A user frees a robot's brush roller by taking off this frame, by hand.

Axes: nose toward −y, z up from the floor, origin under the axle's middle.
- Chassis opening: x −76.2 to 90, y −6.2 to 54.2. Belly at z 12 in front; the floor's inner face there is at z 14.2.
- Wall behind, at y 54.3, with windows 14 mm wide from z 13 to 17.4 at x −38 and 48.5.
- Roller: axis y 22, z 19, 39 mm across, bristles from x −63 to 69. Its left bearing block, at x −71, has its underside at z 13.5 and must be kept up.
- The roller's drive reaches down to z 8.4 at x 75 to 88.
- The roller's housing, from x −71.2 to 75, has front and rear walls that end at z 12.4. Its right wall, at x 73 to 74.9, reaches down to z 9.2.
- A rubber floor lip, with a flange 1.6 mm thick and 137 mm long, is held at y 42.8 to 44.4, up to z 11.
- Nothing rigid below z 4.
- 60,000 a year.

Tabs in front and spring latches behind let the frame swing down without tools. Both are moulded with it in ABS, which is springy enough for thin latches and needs no slides here.

The plate is 168 x 63 mm and 1.8 mm thick, with a mouth of 141 x 39.6 mm. Two tabs reach 2 mm past its front edge, over the chassis floor, with 0.2 mm of play. At the back two U-shaped springs, 22 mm wide and 1.3 to 1.5 mm thick, put barbs about 0.75 mm into the wall's windows. The U makes a long spring in little height. Its end comes down to z 4.6 as a finger tab, with ledges to pull on.

A post ends 0.05 mm under the bearing block and keeps the roller up. The plate is thinned by 0.6 mm under the drive, which leaves 0.2 mm. The groove for the rubber lip is 1.36 mm wide at its mouth and 1.26 mm at its closed end, so it grips the 1.6 mm flange.

The model, in FreeCAD:

```python
"""Roller frame."""

import math

import FreeCAD as App
import Part
from FreeCAD import Vector

WALL = 2.2  # of the chassis's floor and of the wall behind
THIN = 1.6  # of the frame's upright rim
DRAFT = 0.6  # degrees
FRONT_BELLY_Z = 12
ROLLER_Y = 22
ROLLER_Z = 19
FRAME, OPENING, FRAME_Z, FRAME_T = (-76, 92, -6, 57), (-66, 75, 2, 41.6), 7, 1.8
FRAME_LATCHES, FRAME_TABS, FRAME_STEP = (-38, 48.5), (-35, 50), 0.6
LATCH_W, LATCH_SLOT_Y, LATCH_TAB_Z = 22, 50, 4.6
LATCH_Z, LATCH_BARB, LATCH_TOP_Z = 13, 1.1, 24
TRAY_X = (-71.2, 75)
TRAY_Z = 12.4
BAY_Y = 56.5


def prism(corners, x0, x1):
    """A polygon of (y, z) or (y, z, radius), extruded along x from x0 to x1."""
    points = [Vector(x0, c[0], c[1]) for c in corners]
    bends = []
    for k, p in enumerate(points):
        if len(corners[k]) == 2:
            bends.append((p,))
            continue
        a = (p - points[k - 1]).normalize()
        b = (points[(k + 1) % len(points)] - p).normalize()
        r, half = corners[k][2], math.acos(a.dot(b)) / 2
        middle = p + (b - a).normalize() * (r * (1 / math.cos(half) - 1))
        bends.append((p - a * (r * math.tan(half)), middle, p + b * (r * math.tan(half))))
    edges = []
    for bend, following in zip(bends, bends[1:] + bends[:1]):
        if len(bend) > 1:
            edges.append(Part.Arc(*bend).toShape())
        edges.append(Part.LineSegment(bend[-1], following[0]).toShape())
    return Part.Face(Part.Wire(edges)).extrude(Vector(x1 - x0, 0, 0))


def square(x, y, length, width):
    return (x - length / 2, x + length / 2, y - width / 2, y + width / 2)


def tapered(outline, z0, z1, grow=0.0, draft=DRAFT):
    """A rectangle (x0, x1, y0, y1) drawn up from z0 to z1; it narrows on the way by its draft."""
    x0, x1, y0, y1 = outline
    x0, x1, y0, y1 = x0 - grow, x1 + grow, y0 - grow, y1 + grow
    t = (z1 - z0) * math.tan(math.radians(draft))
    # a wedge narrows along y, so it is made lying down and then stood up
    wedge = Part.makeWedge(x0, z0, -y1, -y1 + t, x0 + t, x1, z1, -y0, -y0 - t, x1 - t)
    return wedge.rotated(Vector(0, 0, 0), Vector(1, 0, 0), 90)


CAP_SIZE = 11
LIP_SECTION = [(44.4, 11), (42.8, 11), (42.8, 6.3), (39.2, 0.5), (39.9, 0), (44.4, 5.7)]  # it wipes the floor
LATCH_FACE = BAY_Y - WALL - 0.3

(x0, x1, y0, y1), top, wall = FRAME, FRAME_Z + FRAME_T, TRAY_Z - 0.15

frame = prism([(y0, top), (y0, top - 0.8), (y0 + 4, FRAME_Z), (y1 - 7, FRAME_Z), (y1, top - 0.9), (y1, top)], x0, x1)
mouth = prism(
    [(y0 + 4, FRAME_Z), (OPENING[2], FRAME_Z - FRAME_STEP), (y1 - 9.5, FRAME_Z - FRAME_STEP),
     (y1, top - 1.3), (y1, top - 0.5), (y0 + 4, top - 0.5)],
    OPENING[0] - 1.2, OPENING[1] + 1.2)  # the mouth stands proud of the side rails
frame = frame.fuse(mouth).removeSplitter()

rims = [(x0, x1 - 2.3, y0, y0 + THIN)]
rims += [(x, x + THIN, y0, y1 - 3.2) for x in (x0, x1 - 2.3 - THIN)]
walls = [
    (OPENING[0], TRAY_X[1] - 2.4, OPENING[2] - THIN, OPENING[2]),
    (OPENING[0] - 1.4, TRAY_X[1] - 2.4, OPENING[3], OPENING[3] + 4.2),
]
pads = [tapered(r, top, FRONT_BELLY_Z - 0.2, draft=1.5) for r in rims]
pads += [tapered(w, top, wall) for w in walls]
pads.append(tapered(square(TRAY_X[0] + 0.4, ROLLER_Y, 2.4, 8), top, ROLLER_Z - CAP_SIZE / 2 - 0.05))  # under the roller's left bearing block
frame = frame.multiFuse(pads).removeSplitter()

frame = frame.cut(tapered(square(TRAY_X[1] + 6.4, ROLLER_Y, 13, 11), top - 0.6, top, draft=0))  # under the drive
frame = frame.cut(tapered(OPENING, FRAME_Z - FRAME_STEP, top, draft=0))
frame = frame.cut(tapered((OPENING[0], TRAY_X[1] - 3.8, LIP_SECTION[1][0], LIP_SECTION[0][0]),
                          FRAME_Z - FRAME_STEP, LIP_SECTION[0][1], -0.12))  # it squeezes the lip

for x in FRAME_TABS:
    frame = frame.multiFuse([
        tapered(square(x, y0 + 0.9, 12, 1.8), top, FRONT_BELLY_Z + WALL + 1.7),
        tapered((x - 5.5, x + 5.5, y0 - 2, y0 + 1), FRONT_BELLY_Z + WALL + 0.2, FRONT_BELLY_Z + WALL + 1.7, draft=0),
    ])

# Two U-shaped springs: a finger pushes the tab forward, which draws the barb out of the wall behind, and pulls on the tab's ledges
face, slot, half = LATCH_FACE, LATCH_SLOT_Y, LATCH_W / 2
spring = [
    (slot - 1.5, top - 0.5), (slot - 1.3, LATCH_TOP_Z, 2.5), (face - 0.15, LATCH_TOP_Z, 2.5), (face, top),
    (face - 0.05, LATCH_TAB_Z), (face - 1.35, LATCH_TAB_Z, 0.8),
    (face - 1.55, LATCH_TOP_Z - 1.4, 1.1), (slot + 0.15, LATCH_TOP_Z - 1.4, 1.1), (slot, top - 0.5),
]
barb = [
    (face - 0.5, LATCH_Z + 0.05), (face + LATCH_BARB, LATCH_Z + 0.05),
    (face + LATCH_BARB, LATCH_Z + 0.5), (face - 0.5, LATCH_Z + 3.4),
]
for x in FRAME_LATCHES:
    frame = frame.cut(tapered((x - half - 2.5, x + half + 2.5, slot, y1 + 1), FRAME_Z - 1, top, draft=0))
    latch = prism(spring, x - half - 1, x + half + 1).common(
        tapered(square(x, slot, LATCH_W, 20), LATCH_TAB_Z, LATCH_TOP_Z + 1))
    ledges = [
        tapered((a, b, face - 0.5, face + 1.6), LATCH_TAB_Z, LATCH_TAB_Z + 1.2, draft=0)
        for a, b in ((x - half + 0.1, x - 7), (x + 7, x + half - 0.1))
    ]
    frame = frame.multiFuse([latch, *ledges, prism(barb, x - 6, x + 6)])

result = frame.removeSplitter()
Part.show(result)
```
